A video transmitter under the canopy of a small quadcopter gives off 1.4 W in a shield too small to lose it. This part takes the heat and presses the transmitter against the roof.

Requirements, in mm from the canopy's middle, x forward, y left, z 0 at this part's upper face:

- Shield: 9 × 12, centred at x 0.5, bearing on the upper face through a soft thermal pad.
- Two M2 screws at y ±9.7.
- Antenna plug: 2.4 across at x −6, reaching z −0.1, its cable leaving rearward.
- Canopy walls: a 34.7 square turned 45°. Loose leads run along them and rub on this part.
- Leads and antenna sockets need the space behind x −9, ahead of x 17 and beyond y ±18.
- At most 40 K above the air in flight, with air moving through the canopy.
- 200 a year.

Area decides this part. A 28 mm square, turned like the canopy, leaves 3.35 mm to each wall for leads. With its corners cut at x −8.5 and 16 and at y ±17, about 5.9 cm² remains on each face. The thermal pad covers 1.1 cm² of the upper one, which leaves 10.7 cm² in all to the air. At an assumed 39 W/m²K in moving air, 1.4 W / (0.00107 m² × 39) gives a 34 K rise, to be tested in flight.

Aluminium 5052 sheet, 0.5 mm thick, spreads the heat at little mass and is laser cut flat, with no bends. A notch 6 mm wide runs from the rear edge to the shield, because the antenna plug hangs 0.1 mm below the upper face and its cable needs a way out.

Leads lie against the edges, so corners are rounded to 1.5 mm and the blank is tumbled. Black anodising helps it radiate and insulates it from the wiring.

CAD program (FreeCAD, mm):

```python
"""Heat spreader. Here z = 0 is its lower face; the upper face, the brief's z 0, is at z = 0.5."""

import FreeCAD as App
import Part
from FreeCAD import Vector

CORNER_R = 1.5
M2_CLEAR = 2.3
EAR_Y = 9.7
BOARD_TURN = 45
SHIELD_X = 0.5
SHIELD_L = 9
SPREADER, SPREADER_T = 28, 0.5  # a square that is turned like the canopy
SPREADER_REAR, SPREADER_FRONT, SPREADER_W = -8.5, 16, 34  # its corners are cut off for the leads
SPREADER_NOTCH = 6  # round the antenna's plug

plate = Part.makeBox(SPREADER, SPREADER, SPREADER_T, Vector(-SPREADER / 2, -SPREADER / 2, 0))
plate = plate.rotated(Vector(0, 0, 0), Vector(0, 0, 1), BOARD_TURN)
plate = plate.common(
    Part.makeBox(SPREADER_FRONT - SPREADER_REAR, SPREADER_W, SPREADER_T, Vector(SPREADER_REAR, -SPREADER_W / 2, 0))
)
notch_x = SHIELD_X - SHIELD_L / 2
plate = plate.cut(
    Part.makeBox(SPREADER, SPREADER_NOTCH, SPREADER_T, Vector(notch_x - SPREADER, -SPREADER_NOTCH / 2, 0))
)
plate = plate.removeSplitter().Solids[0]

corners = [e for e in plate.Edges if abs(e.CenterOfMass.z - SPREADER_T / 2) < 1e-3]
plate = plate.makeFillet(CORNER_R, corners)

for y in (-EAR_Y, EAR_Y):
    plate = plate.cut(Part.makeCylinder(M2_CLEAR / 2, SPREADER_T, Vector(0, y, 0)))

result = plate
Part.show(result)
```
